The right finger of a parallel gripper closes on upright items, from a card to a 53 mm drinks can. It moves sideways without turning.

Datum: the link's pin, y forward, x outward, z up from the finger's underside, mm. The crank's pin is at (8.25, −20). Both pins are brass sleeves of 3.96 diameter with a 4.8 countersunk foot, fixed in the finger from below. Link and crank ride on them from z 5.2 upward, with round ends of 3.4 radius, so the finger may not rise above z 5 there. The base plate passes 0.4 under the finger.

With the jaws just shut, the gripper's centreline is at x −4.5. The tip should reach about 25 ahead of the pin. Grip force at the tip is up to 15 N. One a year, used indoors.

The finger is a low heel under the linkage with a taller jaw in front. The heel is 5 mm thick and 6.8 mm wide, and joins the two pins in a straight line. The jaw rises to 8 mm, but only from 4 mm ahead of the pin, so the link's round end clears it by 0.6 mm.

The jaw leans inward by 1.1 mm, so its tip reaches the centreline first and a thin card is caught at the end. Six shallow serrations add bite, and the tip's corners are chamfered.

The section at the link's pin is the weakest: 15 N x 25.5 mm over about 31 mm³ is 12 MPa. In PLA, printed flat and solid with the jaw up, that runs along the layers. The sleeve seats are reamed to 4 mm with a countersink below, so the feet end flush and pass over the base plate.

The model, in FreeCAD:

```python
"""Right finger. The link's pin is the origin; the crank's pin lies behind it and outward."""

import FreeCAD as App
import Part
from FreeCAD import Vector

GEAR_MODULE = 1.5
GEAR_TEETH = 17
CRANK_X, CRANK_Y = GEAR_MODULE * GEAR_TEETH / 2, 266
LINK_X = 4.5
LINK_Y = 286
EYE_D = 6.8
FINGER_T = 5
FINGER_L = 25.5
JAW_W = 6.8
JAW_H = 8
JAW_START = 4
JAW_TOE, TIP_CHAMFERS = LINK_X - JAW_W / 2, (0.8, 1.5)  # the jaws lean inward; inner and outer chamfer
SERRATIONS, SERRATION_PITCH, SERRATION_DEPTH = 6, 2.4, 0.5
PIVOT_HOLE_D = 4
SLEEVE_FOOT_D = 4.8
SLEEVE_LAND = 0.3
SEAT_D = 5

FINGER_PIVOTS = [Vector(0, 0, 0), Vector(CRANK_X - LINK_X, CRANK_Y - LINK_Y, 0)]


def prism(points, height):
    """An upright prism on a closed outline of points."""
    return Part.Face(Part.makePolygon(points + points[:1])).extrude(Vector(0, 0, height))


def sleeve_seats(spots, foot):
    """Reamed seats that take a sleeve from below, its foot at the given height."""
    radius, cone = PIVOT_HOLE_D / 2, foot + SLEEVE_LAND + (SLEEVE_FOOT_D - PIVOT_HOLE_D) / 2
    shoulder = cone - SEAT_D / 2 + radius
    tools = []
    for spot in spots:
        tools += [
            Part.makeCylinder(radius, foot + FINGER_T, spot),
            Part.makeCylinder(SEAT_D / 2, shoulder, spot),
            Part.makeCone(SEAT_D / 2, radius, cone - shoulder, spot + Vector(0, 0, shoulder)),
        ]
    return tools


heel, half = FINGER_PIVOTS[1], JAW_W / 2
root, tip = Vector(-half, JAW_START, 0), Vector(-half - JAW_TOE, FINGER_L, 0)
across = Vector(JAW_W, 0, 0)
lean = (tip - root).normalize()
inner, outer = TIP_CHAMFERS

jaw = prism(
    [
        root,
        root + across,
        tip + across - lean * outer,
        tip + across - Vector(outer, 0, 0),
        tip + Vector(inner, 0, 0),
        tip - lean * inner,
    ],
    JAW_H,
)
corners = [
    Vector(SERRATION_DEPTH, 0, 0),
    Vector(0, SERRATION_DEPTH, 0),
    Vector(-SERRATION_DEPTH, 0, 0),
    Vector(0, -SERRATION_DEPTH, 0),
]
serrations = []
for k in range(SERRATIONS):
    spot = root + lean * (SERRATION_PITCH * (k + 2))
    serrations.append(prism([spot + corner for corner in corners], JAW_H))
jaw = jaw.cut(serrations)

# the arm runs from the jaw's root round the link's eye to the crank's eye
eye = EYE_D / 2
along = Vector(heel).normalize()
side = Vector(-along.y, along.x, 0) * eye
start = Vector(-half, 0, 0)
bend = side + along * ((half - side.x) / along.x)
arm = Part.Wire([
    Part.LineSegment(root, start).toShape(),
    Part.Arc(start, (start - side).normalize() * eye, side * -1).toShape(),
    Part.LineSegment(side * -1, heel - side).toShape(),
    Part.Arc(heel - side, heel + along * eye, heel + side).toShape(),
    Part.LineSegment(heel + side, bend).toShape(),
    Part.LineSegment(bend, root + across).toShape(),
    Part.LineSegment(root + across, root).toShape(),
])
finger = jaw.fuse(Part.Face(arm).extrude(Vector(0, 0, FINGER_T))).removeSplitter()
finger = finger.cut(sleeve_seats(FINGER_PIVOTS, 0))

result = finger.removeSplitter()
Part.show(result)
```
